- Standing shaft for the idler pulley of a belt grinder; the idler turns on it at about 3,800 rpm.
- Datum: mouth of the socket that holds it. The socket is 15 across and 28 deep, with an M8 set screw from the side, 9 inside the mouth.
- Idler's middle: 31.5 outside the mouth. Its two 6202 bearings (bore 15) have their outer faces 45 apart, and their outer rings are tight in the idler.
- The idler must stay in place endways, and come off for new bearings.
- Belt pull at the idler's middle: up to 340 N, always from the same side.
- 150 pieces a year, in abrasive dust.

Because the shaft stands still and the pull keeps its direction, the inner rings may be a sliding fit. The journal is ground 0.01 under 15 over the 45 between the bearings' outer faces, and the rest is 0.04 under, so the bearings slide over it easily. A circlip groove at each end of the journal holds the idler both ways.

The shaft is 86.5 long. It stands on the socket's floor, which sets the idler's place without measuring, and ends 4.5 past the bearings, enough to back up the outer circlip.

A flat 8.2 wide and 1 deep faces the set screw. Its shoulders trap the screw's end, so the shaft can't creep out, and any burr stays below the round.

At the socket's mouth, 340 N x 31.5 = 10.7 Nm gives 33 MPa. C45 bar, turned and ground, carries that easily.

The part in OpenSCAD (millimetres):

```openscad
// Idler shaft. The origin is the idler's middle and z points out of the socket, whose mouth is at z = -31.5.

$fn = 96;
eps = 0.01;

EDGE = 0.5;
PLAY = 0.04;
BEARING_FIT = 0.01;
CLIP_PLAY = 0.1;
WHEEL_X = 110.5;
GUIDE_X = 40;
HANDLE_ENDS = [-82, 39];
HANDLE_SCREW_AT = 30;
SOCKET_DEPTH = 28;
IDLER_HUB_W = 45;
FLAT_W = 8.2;
FLAT_AT = 6.5;
IDLER_X = WHEEL_X - GUIDE_X;
IDLER_SHAFT_ENDS = [HANDLE_ENDS[1] - SOCKET_DEPTH - IDLER_X, 27];  // it stands on the socket's floor
IDLER_BEARING = [15, 21.4, 35, 11];  // 6202
IDLER_CLIP = [14.3, 20, 1];  // DIN 471 15
IDLER_JOURNAL = IDLER_BEARING[0] - BEARING_FIT;  // g6: the standing inner rings slide on, between circlips

left = IDLER_SHAFT_ENDS[0];
right = IDLER_SHAFT_ENDS[1];
groove = IDLER_CLIP[0];
clip = IDLER_CLIP[2];
d = IDLER_BEARING[0];
seat = IDLER_HUB_W / 2;

module make_ring(outside, inside, height) {
    difference() {
        cylinder(d = outside, h = height);
        translate([0, 0, -eps])
            cylinder(d = inside, h = height + 2 * eps);
    }
}

module shaft() {
    // chamfered at both ends
    translate([0, 0, left])
        hull() {
            cylinder(d = d - PLAY - 2 * EDGE, h = right - left);
            translate([0, 0, EDGE])
                cylinder(d = d - PLAY, h = right - left - 2 * EDGE);
        }
    // the journal runs into the clip grooves, which trim it to length
    cylinder(d = IDLER_JOURNAL, h = 2 * (seat + eps), center = true);
}

module clip_groove() {
    translate([0, 0, seat])
        make_ring(2 * d, groove, clip + CLIP_PLAY);
}

// the set screw sits between this flat's shoulders
module flat() {
    translate([-FLAT_AT - d, -d / 2, HANDLE_SCREW_AT - IDLER_X - FLAT_W / 2])
        cube([d, d, FLAT_W]);
}

difference() {
    shaft();
    clip_groove();
    mirror([0, 0, 1]) clip_groove();
    flat();
}
```
